- Under a cabinet's deck, it keeps the top edge of a side wall in line.
- Datum: the wall's inner face, and the deck's underside.
- The wall is 1 mm sheet and rises to 0.2 mm below the deck. The deck's own lip stands outside it, with 0.4 mm of play. The wall is pushed up into this gap from below during assembly.
- Wall and deck are 304; the deck is 1 mm thick and 523 mm long here.
- An edge trim round the deck's opening begins 25 mm inward.
- The wall is two sheets that meet halfway along. There each has a flange that juts inward, its top 15 mm below the deck.
- Load: a 50 N lean against the wall's top edge.
- 1,200 a year.

The deck's lip already stops the wall from bulging out. What is missing is a stop on the inside, so I hang a small angle there with 0.4 mm of play. The 1 mm wall then has a 1.8 mm gap to enter.

It is 1 mm 304, laser-cut and bent, and spot-welded up to the deck, so no screw shows on top. The flat leg is 14 mm wide, enough for the weld electrodes, and ends well short of the trim. The upright leg hangs down 12 mm and passes 3 mm above the wall's flanges.

A length of 300 mm holds the middle of the wall, where it is softest; the cabinet's corners look after the ends. If only 50 mm of the leg takes the 50 N at its tip, it sees 50 × 12 / (50 × 1² / 6) = 72 MPa.

The model, in OpenSCAD:

```openscad
// Keeper. Spot-welded under the deck; the side walls stand between it and the deck's lip.
// The origin lies on the deck's underside, 0.4 mm inward of the wall's inner face; the wall is on the +x side.

$fn = 96;

SHEET = 1;
// under the deck
KEEPER_L = 300;
KEEPER_W = 14;
KEEPER_H = 12;

// Points of an arc about c, from angle a to angle b.
function arc(c, r, a, b, n = $fn / 4) =
    [for (i = [0:n]) c + r * [cos(a + (b - a) * i / n), sin(a + (b - a) * i / n)]];

// A right-angled section with an inner radius of t. Its outside corner is at the origin;
// the sheet runs along -x and the flange along -y.
module folded(width, height, t) {
    bend = [-2 * t, -2 * t];
    polygon(concat(
        [[-width, 0]],
        arc(bend, 2 * t, 90, 0),
        [[0, -height], [-t, -height]],
        arc(bend, t, 0, 90),
        [[-width, -t]]
    ));
}

module keeper() {
    rotate([90, 0, 0])
        linear_extrude(height = KEEPER_L, center = true)
            folded(KEEPER_W, KEEPER_H, SHEET);
}

keeper();
```
